Between a toy's motor and its main shaft sits a double gear that turns the drive through a right angle and slows it 4:1 twice. It runs free on an upright 2 mm steel pin, between a shelf (the datum) and a wall 13.2 mm above it. The motor's axis crosses the pin's at right angles, 10 mm up; its acetal pinion has 8 teeth of module 0.5, with its profile shifted by +0.5 (5.25 mm across the tips, 3.25 across the roots), and lies 4.6 to 10.1 mm from the pin, on a 2 mm shaft that ends 3.4 mm from it. The acetal main gear has 40 teeth of module 0.5, with its profile shifted by -0.4, stands 12.5 mm away from 2.2 to 5 mm up, and has a hub 5.2 mm across above that. The motor gives 0.8 N mm at 7,700 rpm and three times that for a moment. Greased; 200,000 a year.

Two 4:1 steps mean 32 teeth for the motor's pinion and 10 for the main gear. One moulding holds both: a crown with face teeth, since the axes cross, and a spur pinion under it. PA6 suits it, as both partners are acetal.

The crown's rim is 18.8 mm across, which clears the main gear's hub by 0.5 mm; its underside passes 0.7 mm above that gear. The teeth start just inside the 8 mm pitch radius and get blunter toward the rim.

The pinion's profile is shifted by +0.4, to match the main gear. That also leaves 1.0 mm of nylon between tooth roots and bore, where an unshifted pinion would have 0.8. At the motor's peak it carries 0.8 × 3 × 4 / 2.5 = 3.8 N, little for teeth that mesh over 2.8 mm. The motor's pinion lies above the crown and presses it down, so the shelf holds the gear in mesh. A hub above the crown reaches up to leave 0.35 mm of end play. With the toy upside down, the crown's tips touch the pinion's roots after about 0.3 mm, just before the hub meets the wall; the gear weighs only 0.7 g, so that does no harm, and the drive pushes it back. The bore is 2.1 mm.

The model, in CadQuery:

```python
"""Cluster gear. A crown for the motor's pinion, with a pinion under it; it runs free on a pin.
z = 0 is its lower end, drawn 0.05 mm above the shelf. CLUSTER_Z, MOTOR_Z and the 41.9 of its top are heights above the ground, where the shelf lies at 29."""

import math
import cadquery as cq

MODULE, BACKLASH = 0.5, 0.08
CROWN_TEETH = 32
CLUSTER_TEETH = 10
CLUSTER_SHIFT = 0.4
CROWN_ROOT = 2.9  # from a pinion's axis to the floor of the crown's teeth
RUN_D = 2.1
CLUSTER_Z = 29.05
MOTOR_Z = 39


def revolved(profile):
    """The corners (r, z) revolved about z."""
    return cq.Workplane("XZ").polyline(profile).close().revolve(360, (0, 0, 0), (0, 1, 0))


def spur(teeth, module, shift=0, addendum=1, backlash=BACKLASH):
    """An involute gear's outline, 20 degrees, with a tooth on +x."""
    pressure, pitch = math.radians(20), module * teeth / 2
    base, root, tip = pitch * math.cos(pressure), pitch - module * (1.25 - shift), pitch + module * (addendum + shift)
    involute = lambda a: math.tan(a) - a
    half = lambda r: (module * (math.pi / 2 + 2 * shift * math.tan(pressure)) - backlash) / (2 * pitch) + involute(pressure) - involute(math.acos(min(base / r, 1)))
    polar = lambda r, a: (r * math.cos(a), r * math.sin(a))
    middle, step = (base + tip) / 2, 2 * math.pi / teeth
    outline = cq.Workplane("XY").moveTo(*polar(root, -half(base)))
    for k in range(teeth):
        a = k * step
        if k:
            outline = outline.lineTo(*polar(root, a - half(base)))
        outline = (
            outline.lineTo(*polar(base, a - half(base)))
            .threePointArc(polar(middle, a - half(middle)), polar(tip, a - half(tip)))
            .lineTo(*polar(tip, a + half(tip)))
            .threePointArc(polar(middle, a + half(middle)), polar(base, a + half(base)))
            .lineTo(*polar(root, a + half(base)))
        )
    return outline.close()


def crown_teeth(teeth, floor):
    """Face teeth for the 8-tooth pinion, with a gap on +x; they get blunter toward the rim."""
    pitch = MODULE * teeth / 2
    sections = []
    for out, foot, tip in CROWN_FORM:
        points = [(foot, -0.2), (foot, 0.05), (tip, 1.05), (-tip, 1.05), (-foot, 0.05), (-foot, -0.2)]
        sections.append(cq.Wire.makePolygon([cq.Vector(pitch + out, u, floor + v) for u, v in points], close=True))
    tooth = cq.Solid.makeLoft(sections, True)
    return cq.Workplane("XY").polarArray(0, 180 / teeth, 360, teeth).eachpoint(lambda loc: tooth.moved(loc))


CROWN_FORM = [(-0.1, 0.46, 0.14), (1.3, 0.66, 0.11)]


def bore(d, z0, z1):
    """A shaft's bore along z with a lead-in at each end."""
    return revolved([(0, z0), (d / 2 + 0.25, z0), (d / 2, z0 + 0.3), (d / 2, z1 - 0.3), (d / 2 + 0.25, z1), (0, z1)])


floor, top = MOTOR_Z - CROWN_ROOT - CLUSTER_Z, 41.9 - CLUSTER_Z
result = (
    spur(CLUSTER_TEETH, MODULE, CLUSTER_SHIFT, 0.85)
    .extrude(floor - 1)
    .union(revolved([(0, floor - 1.4), (9.4, floor - 1.4), (9.4, floor), (2.6, floor), (2.5, top), (0, top)]))
    .union(crown_teeth(CROWN_TEETH, floor))
    .cut(bore(RUN_D, 0, top))
)
```
